A heavy vacuum door with its machinery, about 400 kg, rolls 750 mm out of a machine on two rails 440 mm apart. We need the piece that carries it on four rail carriages, 12 a year. Measure from the inner pair of carriages and the line midway between the rails. The outer pair is at 490 mm. Each carriage has a flat top with an M6 thread 237.5 mm from the midline. Two upright 5083 plates, 30 mm thick with inner faces 155 mm from the midline, will be welded on top from 170 to 530 mm. The weight centres near 380 mm. When the door closes, the chamber's mouth must locate it, so the load has to shift by 1 mm sideways and lift by a few millimetres.

The sled must carry weight but not position it, so it simply rests on the carriages. Shoulder screws, 8 mm in diameter and 30 mm long, pass through 10 mm holes in a 25 mm plate. That leaves 1 mm of float all round and 5 mm upward, while the screws still keep the sled from leaving its carriages.

The weight lies toward the outer pair, which takes 380/490 of it, about 1.5 kN a carriage. From the carriage's middle to the upright's face is 35 mm, so the plate bends by some 53 N m over a 290 mm width, about 2 MPa. The inner pair takes only 0.44 kN a carriage but bends the plate harder, since the uprights end 170 mm short of it: 75 N m over half the 520 mm width, about 3 MPa. Both are small for 5083. The thickness serves stiffness and welding.

It is 5083, like the uprights, since that alloy welds well. The plate is 580 × 520 mm with 10 mm corners, cut and milled flat, with four plain holes.

The part in CadQuery (millimetres):

```python
"""Door sled. Its underside is z = 0 and the midline y = 0. The inner pair of carriages is at x = -130; the brief's distances run from there toward -x."""

import cadquery as cq


def grid(us, vs):
    return [(u, v) for u in us for v in vs]


def both(half, middle=0):
    return (middle - half, middle + half)


DOOR_RAIL_Y = 220
DOOR_CARRIAGES = grid((-130, -620), both(DOOR_RAIL_Y))
SLED_T = 25
SLED_X = (-660, -80)
SLED_HOLES, SHOULDER_SCREW = [(x, y * (1 + 17.5 / DOOR_RAIL_Y)) for x, y in DOOR_CARRIAGES], (8, 30, 11)  # shoulder, its length, thread


def make_door_sled():
    return (
        cq.Workplane("XY")
        .center(sum(SLED_X) / 2, 0)
        .rect(SLED_X[1] - SLED_X[0], 2 * DOOR_RAIL_Y + 80)
        .extrude(SLED_T)
        .edges("|Z")
        .fillet(10)
        .faces(">Z")
        .workplane(origin=(0, 0, 0))
        .pushPoints(SLED_HOLES)
        .hole(SHOULDER_SCREW[0] + 2)
    )


result = make_door_sled()
```
